This is the lower of two plates, 38 mm apart, that form a drone's centre frame; 100 a year. From the centre, x sideways and y aft, M3 screws in all four quadrants hold arm blocks (97, 127 and 61.5, 147.5), payload (77.5, 106), shell posts (74.2, 86.5), spacers (28, 168 and 59, 47), battery tray (54.5, 66), circuit board (24, 59) and side-arm clamps (55 and 91, 17.3). Hinge pins end in M4 at (99.7, 138.7); M10 lock barrels pass at (72.9, 154.2). Nose and tail parts screw on at (±24, -212) and (±22, 191), and M12 sockets at (±13, -166). The tray's 56 x 1 mm stop stands through at y -91.5. The battery enters from behind; its 5.9 mm spring pin slides along the centre line and locks at y 136, pushed rearward. Each arm block pulls outward with 280 N. A landing brings 96 N m through each side arm.

Everything here is a flat pattern of holes, so the plate is laser-cut from 1.5 mm 7075 and anodised. It runs from y -222 to 200.

The landing moment makes a couple between the plates: 96 N m / 39.5 mm = 2.4 kN. Beside the window between the clamps 21 mm of width is left, so 2,400 / (21 x 1.5) = 76 MPa, low for 7075. Further in, the load must go round the 62 x 96 mm centre window, and this governs. The bar on each side of it, 32 mm wide, bends in the plate's plane between cross strips 116 mm apart, with half the load at each row of clamp bolts. Taken as simply supported, it sees 1,200 N x (58 - 17.3) mm = 49 N m; over 1.5 x 32² / 6 = 256 mm³ that is 190 MPa, still under half the yield of 7075-T6, about 460 MPa. The spacers at (±59, ±47) tie the plates together close to where that load enters.

Windows take out metal between the screw rows. Behind the lock hole two of them leave a 10 mm strip on the centre line, and the battery's pin rides along it. The lock hole is 6.6 mm and set slightly forward, so the pin bears on its rear edge and the pack has no slack.

The part in build123d (millimetres):

```python
"""Lower plate."""

import math
from build123d import *

ARMS = {"right": (0, 93, 1), "rear right": (60, -28, -1), "rear left": (120, 29, 1),
        "left": (180, 94, -1), "front left": (240, -27, 1), "front right": (300, 24, -1)}
M4_HOLE = 4.5
M3_HOLE = 3.4
PLATE_T = 1.5
HINGE_R, HINGE_SIDE, LOCK_SIDE, HINGE_PIN_D = 170, 17, 14, 6
LUG_R = 7.5
BLOCK_HALF = HINGE_SIDE + LUG_R
YOKE_R = 8
WEB_T = 7
BLOCK_SCREW_Y = 20.5
LOCK_THREAD_D = 10
CLAMP_T = 8
CLAMP_HALF = 21
CLAMP_SCREW_Y = 17.3
SIDE_CLAMPS = (55, 91)


def on_arm(along, across):
    """The plan point on the rear right arm's line, moved across it toward the side arm."""
    a = math.radians(ARMS["rear right"][0])
    return along * math.cos(a) + across * math.sin(a), along * math.sin(a) - across * math.cos(a)


def all_four(x, y):
    return [(x, y), (-x, y), (-x, -y), (x, -y)]


def both_sides(half):
    """A whole outline from its right half, which runs from nose to tail."""
    return half + [(-x, *rest) for x, *rest in reversed(half)]


def fore_and_aft(rear):
    """A right half from its rear quarter."""
    return [(x, -y, *rest) for x, y, *rest in reversed(rear)] + rear


WAIST_X, PLATE_END, NOSE_PLATE, TAIL_PLATE = 64, 177, (38, -222), (44, 200)
POST_ALONG = 112
POST_ACROSS = 21
WAIST_SPACERS, WAIST_BLEND = all_four(59, 47), 10  # they brace the plates where the legs' load comes in from the side clamps
RAIL_X, HANGER_Y = 155 / 2, 106  # payload rails: 12 mm tubes at 155 mm centres
HANGERS, END_SPACERS = all_four(RAIL_X, HANGER_Y), all_four(28, 168)
PAYLOAD_SOCKETS = [(13, -166), (-13, -166)]
PAYLOAD_SOCKET_HOLE = 12.2
TAIL_SCREWS = [(-22, 191), (22, 191)]
RAMP_W = 10
BRACKET_SCREWS = [(-24, -212), (24, -212)]
BATTERY = (92, 210, 66)
BATTERY_FRONT = -88
BATTERY_BACK = BATTERY_FRONT + BATTERY[1]
END_GAP = 3
TRAY_T = 1
TRAY_TABS = (-66, 66)
TRAY_SCREW_X = 54.5
TRAY_STOP_Y = BATTERY_FRONT - END_GAP
TRAY_STOP_W = 56
DOOR_LOCK_HOLE = 6.6
DOOR_LOCK_Y = BATTERY_BACK + 14
BOARD_SCREWS = all_four(24, 59)


def rounded(corners):
    """A polygon of (x, y, corner radius)."""
    area = sum(a[0] * b[1] - a[1] * b[0] for a, b in zip(corners, corners[1:] + corners[:1]))
    with BuildSketch() as outline:
        Polygon(*[c[:2] for c in corners[:: 1 if area > 0 else -1]], align=None)
        for x, y, r in corners:
            if r:
                fillet(outline.vertices().sort_by_distance((x, y, 0))[0], r)
    return outline.sketch


def left_and_right(corners):
    return [rounded(corners), rounded([(-x, y, r) for x, y, r in corners])]


def tan(angle):
    return math.tan(math.radians(angle))


BLOCK_SCREW_X = -YOKE_R - WEB_T / 2
PLATE_HALF = fore_and_aft([(SIDE_CLAMPS[1] + CLAMP_T / 2, CLAMP_HALF + 0.5, 3), (WAIST_X, CLAMP_HALF + 0.5, WAIST_BLEND),
                           (*on_arm(2 * (WAIST_X - on_arm(0, BLOCK_HALF)[0]), BLOCK_HALF), 25), (*on_arm(HINGE_R + LUG_R, BLOCK_HALF), LUG_R)])
FRAME_SCREWS = [*HANGERS, *END_SPACERS, *WAIST_SPACERS, *all_four(*on_arm(POST_ALONG, POST_ACROSS)),
                *[p for s in (-1, 1) for p in all_four(*on_arm(HINGE_R + BLOCK_SCREW_X, s * BLOCK_SCREW_Y))]]
SIDE_BOLTS = [p for x in SIDE_CLAMPS for p in all_four(x, CLAMP_SCREW_Y)]
PIVOTS, LOCKS = all_four(*on_arm(HINGE_R, HINGE_SIDE)), all_four(*on_arm(HINGE_R, -LOCK_SIDE))
TRAY_SCREWS = [(s * TRAY_SCREW_X, y) for s in (-1, 1) for y in TRAY_TABS]
CLAMP_WINDOW = [(63, -11, 4), (83, -11, 4), (83, 11, 4), (63, 11, 4)]


def plate_corner(y):
    """Where the line of the hinge lugs' ends reaches y."""
    return (HINGE_R + LUG_R) * 2 - y * tan(60), y


def four_windows(corners):
    return [rounded([(sx * x, sy * y, r) for x, y, r in corners]) for sx, sy in all_four(1, 1)]


LOCK_PIN_R = HINGE_PIN_D / 2 - 0.05

nose_x, nose_y = plate_corner(171)
outline = rounded(both_sides([(*NOSE_PLATE, 5), (nose_x, -nose_y, 4), *PLATE_HALF, (*plate_corner(PLATE_END), 8), (*TAIL_PLATE, 6)]))
windows = [*four_windows([(48, 84, 4), (66, 96, 4), (70, 118, 4), (48, 150, 4)]), *left_and_right(CLAMP_WINDOW),
           *left_and_right([(RAMP_W / 2, 146, 4), (21, 146, 4), (21, 182, 4), (RAMP_W / 2, 182, 4)])]
with BuildPart() as part:
    with BuildSketch():
        add(outline)
        add(windows, mode=Mode.SUBTRACT)
        for y, size in ((0, (62, 96)), (-75, (62, 13)), (-126, (62, 56)), (-190, (50, 24)), (96, (62, 56))):
            with Locations((0, y)):
                RectangleRounded(*size, 6, mode=Mode.SUBTRACT)
        with Locations((0, TRAY_STOP_Y - TRAY_T / 2)):
            SlotCenterToCenter(TRAY_STOP_W + 0.6, TRAY_T + 0.6, mode=Mode.SUBTRACT)
        with Locations(*FRAME_SCREWS, *SIDE_BOLTS, *BOARD_SCREWS, *TRAY_SCREWS, *BRACKET_SCREWS, *TAIL_SCREWS):
            Circle(M3_HOLE / 2, mode=Mode.SUBTRACT)
        with Locations(*PIVOTS):
            Circle(M4_HOLE / 2, mode=Mode.SUBTRACT)
        with Locations((0, DOOR_LOCK_Y + LOCK_PIN_R - DOOR_LOCK_HOLE / 2)):  # the pin bears on its rear edge
            Circle(DOOR_LOCK_HOLE / 2, mode=Mode.SUBTRACT)
        with Locations(*LOCKS):
            Circle(LOCK_THREAD_D / 2 + 0.2, mode=Mode.SUBTRACT)
        with Locations(*PAYLOAD_SOCKETS):
            Circle(PAYLOAD_SOCKET_HOLE / 2, mode=Mode.SUBTRACT)
    extrude(amount=PLATE_T)

result = part.part
```
